This is the moving valve of a small air motor that drives an oil pump. It sends air to one side of the piston and lets the other side exhaust.

Datum: the centre of the middle port, on a ground stainless plate.
- Three ports, each 7 mm across the travel and 2.5 mm along it, at 5 mm pitch. The middle one is the exhaust; the outer two lead to the cylinder.
- The part rests 2.5 mm to either side of the datum. Supply must never connect to exhaust, even midway.
- Air at up to 8 bar surrounds it. The chamber is 28 mm wide.
- A shuttle with a 20 mm travel moves it. The shuttle's side walls stand 20 mm apart inside and have notches 23.1 mm long and 5 mm high above the plate. It should take the part along only for its last 5 mm.
- Drag must stay under 30 N, with grease from assembly only.
- 3,000 a year.

The cup underneath is 7.5 mm long, just enough to join two neighbouring ports. The land at each end is 2.5 mm, as wide as a port. Midway, both lands cover the outer ports exactly, so supply cannot reach exhaust. That sets the length at 12.5 mm.

Air presses the slide down, so its face is kept small: 11.5 × 12.5 mm at 8 bar gives 115 N. Acetal on ground steel, at a friction of about 0.2, then drags with 23 N.

Two ears reach out to 27.4 mm, through the shuttle's notches and close to the chamber walls, which guide them. They are 8 mm long, so the shuttle runs free for 15.1 mm before it takes them along. They are 3 mm thick and sit 1.6 mm clear of the plate, so they add no rubbing area.

The slide is injection moulded and parted at its back. The cup and sides have draft, and there are no undercuts.

The part in CadQuery (millimetres):

```python
"""Slide."""

import math

import cadquery as cq

CHAMBER_W = 28
PORT_L = 7
PORT_W = 2.5
PORT_PITCH = 5
SLIDE_W, SLIDE_L, SLIDE_T, EAR_L, EAR_T = 11.5, 2 * PORT_PITCH + PORT_W, 4.6, 8, 3


def rounded_rect(width, length, radius):
    return cq.Sketch().rect(width, length).vertices().fillet(radius)


flare = SLIDE_T * math.tan(math.radians(0.5))
bottom = rounded_rect(SLIDE_W, SLIDE_L, 1)
top = rounded_rect(SLIDE_W + 2 * flare, SLIDE_L + 2 * flare, 1 + flare)
slide = cq.Workplane("XY").placeSketch(bottom, top.moved(cq.Location((0, 0, SLIDE_T)))).loft()

# ears
ears = (
    cq.Workplane("XY", origin=(0, 0, SLIDE_T))
    .placeSketch(rounded_rect(CHAMBER_W - 0.6, EAR_L, 0.5))
    .extrude(-EAR_T)
)

# the cup spans two ports; its lands are as wide as a port, so supply never meets exhaust
cup = (
    cq.Workplane("XY")
    .placeSketch(rounded_rect(PORT_L + 0.5, PORT_PITCH + PORT_W, 1))
    .extrude(SLIDE_T - 2, taper=1)
)

result = slide.union(ears).cut(cup)
```
